We need one lower half for the mast that carries a small robot's throwing drive. Heights count from the deck's top face. The foot enters a slot 10.15 x 2.15 mm through the 3 mm deck, then a mortise 8.15 x 2.15 mm that goes 6 mm deeper. The upper half is a strip 10 mm wide and 2 mm thick, turned by 90 degrees about the mast's axis. Its lower end lies at 75 mm, and a slot 2.3 mm wide runs up its middle from there to 86.5 mm, so that the two halves can interlock. When the drive stalls it bends the mast with 0.18 N m, across the 2 mm thickness of this piece. It works indoors and should stay light.

Beech with its grain lengthwise gives strength at little weight, and a laser cuts the outline from 2 mm sheet, which fits the 2.15 mm slots.

The piece keeps its full 10 mm width through the deck, where the bending is greatest: 180 N mm / 6.7 mm³ = 27 MPa against about 100 for beech. Only below that does it narrow to a tenon, 8 mm wide and 6 mm long, whose shoulders set the height.

The top ends 98 mm above the deck, round like the tip of a craft stick. A slot 2.3 mm wide runs 11.5 mm down to 86.5 mm, where it meets the end of the upper half's slot, and the overlap is 23 mm. At the slot's root 7.7 mm of width is left, so the stress is 35 MPa if this piece carries everything.

The weak spot is flex: over the free 75 mm the mast leans almost 10 degrees at stall, so the drive should start gently.

CAD program (CadQuery, mm):

```python
"""Lower mast, upward along +x from the deck's underside, which lies 3 mm below its top face. It passes the deck at its full width; its shoulders stop where the narrower mortise begins."""

import cadquery as cq

SHEET = 3  # thickness of the deck
STICK_W = 10
STICK_T = 2
PLAY = 0.3  # in the halving slot
TENON_W = 8
MAST_STIFFENERS = 3  # layers under the deck, each as thick as the mast, that form the mortise
LOWER_MAST_L = 98
MAST_LAP = 23
AHEAD = (False, True, False)


def stick(length, tenon=0, lap=0):
    """A craft stick along +x with a round tip. Its foot is round too, or has a tenon of that length behind x = 0; a halving slot takes half the lap from the tip."""
    body = cq.Workplane("XY").center(length / 2, 0).slot2D(length, STICK_W).extrude(STICK_T)
    if tenon:
        body = body.union(cq.Workplane("XY").box(STICK_W, STICK_W, STICK_T, centered=AHEAD))
        body = body.union(cq.Workplane("XY").rect(2 * tenon, TENON_W).extrude(STICK_T))
    if lap:
        body = body.cut(cq.Workplane("XY").center(length, 0).rect(lap, STICK_T + PLAY).extrude(STICK_T))
    return body


result = stick(SHEET + LOWER_MAST_L, tenon=MAST_STIFFENERS * STICK_T, lap=MAST_LAP)
```
